A battery box hangs under a cart's frame. Its body is a tray folded from 1.5 mm sheet: a floor and two side walls, 320 mm wide outside and 132.5 mm high. Along the top of each wall a lip turns 22 mm outward. Your part closes one open end of the tray.

The box seals upward, through a foam strip, against the frame. At this end the frame offers the underside of a tube 40 mm wide, which begins 3.5 mm outside the tray's end. The foam needs a flat at least 15 mm wide there, level with the tray's lips and joined to them without a gap at the corners. No screw pulls this edge up, so it must stay straight by itself against the foam.

Expect rain, mud and thrown stones. 150 a year.

A flat plate would close the tray but give the foam only a 1.5 mm edge, and that edge could bow. So I fold the top outward into a lip 22 deep, with an inside radius of 1.5. It leaves a flat of 19 mm, overlaps the frame tube by 18.5, and stiffens the edge that has no screws.

The plate is 320 wide, like the tray, up to 110.5 mm. Its top 22 mm widens to 364, as does the lip. These ears close off the ends of the tray's own lips, and the lips all lie in one plane. But the fold's outer radius of 3 leaves a groove across the sealing face at each corner, 3 wide at the top and 0.4 at the underside of the tray's lip. Water would pass under the foam there, so both grooves must be filled with weld and ground flush with the lips before coating.

The material is DC01, 1.5 thick like the tray, so both weld alike. It is cut by laser with one fold, then welded tight all round and powder coated with the box.

The part in CadQuery (millimetres):

```python
"""Box end."""

import cadquery as cq

DECK_T = 1.5
DECK_TOP = 315
RIM_H = 40
DECK_UNDER = DECK_TOP - DECK_T
FRAME_UNDER = DECK_UNDER - RIM_H
BAY_L = 320
BAY_Z = 137
BAY_T = 1.5
BAY_R = 1.5
BAY_LIP = 22
SEAL_GAP = 4
BAY_H = FRAME_UNDER - SEAL_GAP - BAY_Z
FRAME_W = BAY_L + 2 * BAY_LIP


def end_lip():
    """The upper edge of an end plate, folded outward under the frame. In such a plate y is upward and z outward."""
    outer = BAY_R + BAY_T
    return (
        cq.Workplane("YZ")
        .moveTo(BAY_H - BAY_LIP, 0)
        .lineTo(BAY_H - outer, 0)
        .tangentArcPoint((outer, outer))
        .lineTo(BAY_H, BAY_LIP)
        .lineTo(BAY_H - BAY_T, BAY_LIP)
        .lineTo(BAY_H - BAY_T, outer)
        .tangentArcPoint((-BAY_R, -BAY_R))
        .lineTo(BAY_H - BAY_LIP, BAY_T)
        .close()
        .extrude(FRAME_W / 2, both=True)
    )


result = (
    cq.Workplane("XY")
    .box(BAY_L, BAY_H - BAY_LIP, BAY_T, centered=(True, False, False))
    .union(end_lip())
)
```
